- Top of a ballast drum at the foot of a hanging camera mast. It joins the mast's column to a lift motor and must itself add at least 1.8 kg.
- Datum: mast axis.
- Motor below: NEMA 23, pilot 38.1 mm across, holes at (±23.57, ±23.57). Its M5 screws pass up into the column's foot.
- Column foot above: 64 mm square, flat.
- Drum wall below: 240 mm outside, 2 mm thick.
- Four 12 mm pillars inside the wall, M5 threads, at 45° on a 111.7 mm radius, pull the drum's floor up.
- Switch lead: passes at (0, −40), in a grommet for an 8 mm hole.
- The top is in view and passes close to other parts when lowered, so nothing may stand proud at the edge.
- Yearly quantity: 20. Indoors.

Here weight is wanted, so I use mild steel where the rest of a mast would be aluminium. A 240 mm disc, 6 mm thick, weighs about 2.1 kg after its holes: 263 cm³ × 7.85 g. The same disc in aluminium would be 0.7 kg and miss the target.

Laser cutting gives the outline, flush with the drum wall. The central hole is finished to 38.3 mm, 0.2 mm over the motor's pilot, so it centres the motor in the lid. Four 5.5 mm holes let the motor screws run through to the column's foot, and the lid is clamped between the two.

The four pillar screws are countersunk from above, which keeps the edge smooth when the drum is lowered past its neighbours. Six millimetres is deep enough for an M5 countersunk head with metal left below it. The grommet hole is a plain 8 mm.

Bare mild steel would rust even indoors, so the lid is powder coated black. The central hole is masked: a coat of 0.06 to 0.1 mm would take 0.12 to 0.2 mm off its diameter, and the pilot has only 0.2 mm of play.

The model, in CadQuery:

```python
"""Drum lid."""

import math
import cadquery as cq

CLEAR = {2: 2.4, 2.5: 2.9, 3: 3.4, 4: 4.5, 5: 5.5, 6: 6.6, 8: 9.0}


def polar(r, angle, z=0.0):
    return r * math.cos(math.radians(angle)), r * math.sin(math.radians(angle)), z


def circle_of(r, count, first=0.0, z=0.0):
    return [polar(r, first + 360 * k / count, z) for k in range(count)]


def both(*points):
    """Each point on the left, then on the right."""
    return [(side * p[0], *p[1:]) for side in (-1, 1) for p in points]


BAR_D = 12
DRUM_D = 240
DRUM_LID = 6
DRUM_WALL = 2
DRUM_SPACERS = circle_of(DRUM_D / 2 - DRUM_WALL - BAR_D / 2 - 0.3, 4, 45)
NEMA23 = both((23.57, 23.57), (23.57, -23.57))  # NEMA 23 flange: holes on a 47.14 square, pilot 38.1


def countersink(body, points, d):
    """Clearance holes for ISO 10642 heads."""
    return body.pushPoints(points).cskHole(CLEAR[d], 2 * 1.12 * d, 90)


GROMMET_HOLE = 8
DRUM_LEAD = (0, -40)  # way of the limit switches' lead

lid = (
    cq.Workplane("XY")
    .circle(DRUM_D / 2)
    .extrude(DRUM_LID)
    .faces(">Z")
    .workplane(origin=(0, 0, DRUM_LID))
    .hole(38.3)
    .pushPoints(NEMA23)
    .hole(CLEAR[5])
    .pushPoints([DRUM_LEAD])
    .hole(GROMMET_HOLE)
)
lid = countersink(lid, DRUM_SPACERS, 5)

result = lid
```
